- One spring shared by the left and right wheel arms of an axle. It carries their load, yet must let one wheel rise as the other falls.
- Datum: midway between the two pivots, x across, y along the pivots, z up.
- Pivots: 8 mm pins along y at x = ±28, z = 0. Within y = ±10 the room between the pins is free.
- Each arm has a rubber-bushed eye of 3 mm bore, 25 mm above its pivot: at x = 28 from y = 12 to 23, and at x = -28 from y = -12 to -23.
- At rest the spring pushes the eyes apart with about 18 N.
- Each arm swings 23 degrees up, which moves its eye inward by 10 mm, and 32 degrees down. A 1.2 mm cable from arm to arm, slack at rest and no lower than 14 mm above the pivots, goes taut once both have dropped by about 16 degrees, so the eyes part by about 14 mm at most.
- Outdoors, soil and dust. 20 a year.

A torsion spring hung only between the two eyes touches nothing else, so when the pair rolls it simply travels along, and both arms feel the same force. At full roll, one arm up and the other down at their stops, the coil passes a pivot pin by only 0.2 mm and may brush it; the spring then bears about 6 N.

It is coiled from 3 mm spring steel, as the eyes' bore asks, and nickel-plated. Within four hours of plating it must go into an oven at about 200 C for a day, or hydrogen from the bath can crack so hard a wire under load. The coil has 4.5 turns of 23 mm mean diameter. It is about 17 mm long and fits within y = ±10. Each leg rises to eye height first and only then turns outward, so it passes above the pivot pin. The last 17 mm turn into the eye and reach just past its far end. All bends have a 5 mm radius.

About 12 degrees of preload give the 18 N at rest. With both arms fully up the eyes close by 20 mm and the coil hangs about 33 mm below them. I estimate 60 N there: 60 x 44 mm = 2.6 N m at the coil's far side, or about 1090 MPa with the wire's curvature. That is high but usual for such wire; its life is to be tested.

The model, in build123d:

```python
"""End spring, drawn with y up and z along the brief's -y. Each leg rises clear of the pivot pin, turns outward and hooks into an arm's eye."""

from build123d import *

PIVOT_X = 28
HOOK_Z = 25
END_SPRING = (3, 11.5, 3.2, 1620, 12)  # 18 N between the hooks at rest, 60 N and 1090 MPa with both arms at their stops
HOOK_R, HOOK_L = 5, 12
Y = Vector(0, 1, 0)
Z = Vector(0, 0, 1)


def aim(at, out, along=None):
    """A place whose z axis points out."""
    return Location(Plane(at, x_dir=along, z_dir=out))


def coil_ends(spring):
    """Where the wire leaves a left-hand coil about z, and which way: first below, then above."""
    _, radius, pitch, wrap, _ = spring
    half = wrap / 360 * pitch / 2
    return (Vector(radius, 0, -half), Y), (Vector(radius, 0, half).rotate(Axis.Z, -wrap), (-Y).rotate(Axis.Z, -wrap))


def torsion_spring(spring, legs):
    """The coil with a leg at each end, through the corners given."""
    wire_d, radius, pitch, _, _ = spring
    ends = coil_ends(spring)
    with BuildPart() as part:
        with BuildLine() as coil:
            Helix(pitch, 2 * ends[1][0].Z, radius, center=(0, 0, ends[0][0].Z), lefthand=True)
        path = coil.edge()
        with BuildSketch(Plane(path @ 0, z_dir=path % 0)):
            Circle(wire_d / 2)
        sweep(path=path, is_frenet=True)
        for (root, way), corners in zip(ends, legs):
            with Locations(aim(root, way)):  # the pitch runs out smoothly into the leg; drawn as a knuckle
                Sphere(wire_d / 2 + 0.06)
            runs = [(b - a).normalized() for a, b in zip([root, *corners], corners)]
            with BuildLine() as wire:
                for corner, before, after in zip(corners, runs, runs[1:]):
                    Line(root, corner - before * HOOK_R)
                    root = corner + after * HOOK_R
                    TangentArc(corner - before * HOOK_R, root, tangent=before)
                Line(root, corners[-1])
            with BuildSketch(Plane(wire.edges()[0] @ 0, z_dir=way)):
                Circle(wire_d / 2)
            sweep(path=wire.wire())
    return part.part


legs = []
for (root, _), side in zip(coil_ends(END_SPRING), (1, -1)):
    eye = Vector(side * PIVOT_X, HOOK_Z, root.Z)
    legs.append([root + HOOK_Z * Y, eye, eye - side * (HOOK_R + HOOK_L) * Z])

result = torsion_spring(END_SPRING, legs)
```
